Inside the tower of an orchard sprayer, air from a 710 mm fan rises to two spray wings, and a guard across the tower must keep hands from the blades without choking that air. It lies 1,289 mm above the ground between a front and a rear plate 157 mm apart, and between two side guards whose inner faces are 449 mm from the centre line; the front plate and side guards are there to weld to, and the rear plate comes off for service. The blades' highest point is 1,114 mm above the ground, ISO 13857 applies, a 10 mm hose passes up on each side 327 mm from the centre and 30 mm behind the tower's middle, and 100 are needed a year.

The blades are 174 mm below. ISO 13857 allows square openings of up to 30 mm at 120 mm or more, so I can open the guard widely.

It is a flat sheet of 2 mm DC01, 157 × 898 mm, laser-cut with 27 mm squares at 30 mm pitch. Five rows of 29 openings leave 3 mm bars and 75% free area. A laser cuts the mesh and the outline in one pass, and there are no loose wires to weld.

The openings are centred across the tower, so one lies 30 mm behind its middle and 330 mm out on each side. The hose passes through it with room to spare.

The margins are 5 mm along the plates and about 15 mm at the ends, which gives solid metal for the welds to the front plate and side guards. The rear edge only meets its plate, so that plate still comes off.

That free edge is stiffened by a 25 × 3 mm flat of S235, 890 mm long, stitch-welded on edge on top of the rear margin and flush with the rear edge. Without it, each 3 × 2 mm cross bar reaches 147 mm from the front margin and folds at 3 × 2² / 4 × 200 MPa / 147 mm = 4 N, so all 28 together give way at about 115 N, and a hand that leans on the edge can push it down and reach the blades. With 200 N at its middle, the flat is stressed to 142 MPa and sags 4 mm, and the rear plate still comes off. The flat's ends bear on the end margins, so the welds to the side guards run right to the rear edge.

The model, in CadQuery:

```python
"""Top guard. Lies across the tower from one side guard to the other, and lets the air through to the wings.
Drawn on edge: X runs down through the sheet, Y rearward from the front face of the tower's front plate, and Z across the tower from its centre line."""

import cadquery as cq

TOWER_DEEP = 163
TOWER_T = 3
GUARD_X = 450
MESH = 27
MESH_PITCH = 30
EDGE_FLAT = (25, 3, 890)  # height, thickness, length

guard = (
    cq.Workplane("YZ", origin=(-1, TOWER_DEEP / 2, 0))
    .rect(TOWER_DEEP - 2 * TOWER_T, 2 * (GUARD_X - 1))
    .rarray(MESH_PITCH, MESH_PITCH, 5, 2 * GUARD_X // MESH_PITCH - 1)
    .rect(MESH, MESH)
    .extrude(2)
)

high, thick, long = EDGE_FLAT  # S235, stitch-welded on top of the free rear edge
edge_flat = cq.Workplane("XY", origin=(-1 - high, TOWER_DEEP - TOWER_T - thick, 0)).box(
    high, thick, long, centered=(False, False, True)
)

result = guard.union(edge_flat)
```
